A status light shows through a slot in the front of a robot's column. The slot needs a green window that hides the diodes' board and keeps fingers and dust out.

1. The slot is 196 mm long and 13 mm wide, with round ends, in painted aluminium sheet 1.5 mm thick and 48 mm wide.
2. The window sits behind the sheet. Nothing may stand out in front, where parts of the arm pass.
3. Two board supports stand on the slot's long axis, 110 mm above and 111 mm below its middle. Each needs a hole of 4.2 mm in the sheet.
4. The board's face lies 6.5 mm behind the sheet's back.
5. No load beyond a finger's push, at room temperature.
6. 150 a year.

A flat window behind a flat sheet needs no formed shape, so it is laser-cut from green acrylic, in a translucent (opal) grade, since a clear one would show the board. The colour is in the material, and the laser leaves a smooth edge.

The outline repeats the slot, 4 mm larger all round: 204 x 21 mm with round ends. That border is the glue face, and it lies out of sight behind the sheet. The ends stay almost 6 mm or more clear of the board supports' holes.

At 2 mm thick, the window is stiff enough against a finger across a 13 mm slot, and 4.5 mm remain to the board for the diodes. Glue avoids screws, whose heads would show in front.

The part in OpenSCAD (millimetres):

```openscad
// Light lens. The slot's middle lies at x = 0, y = 403, and its length runs along y; z = 2 is the glue face, against the sheet's back.

$fn = 96;

THICK_SHEET = 2;
LIGHT_W = 13;
LIGHT_Z = [305, 501];

function middle(span) = (span[0] + span[1]) / 2;

module slot(length, width) {
    hull()
        for (side = [-1, 1])
            translate([side * (length - width) / 2, 0])
                circle(d = width);
}

translate([0, middle(LIGHT_Z), 0])
    linear_extrude(THICK_SHEET)
        rotate(90)
            slot(LIGHT_Z[1] - LIGHT_Z[0] + 8, LIGHT_W + 8);
```
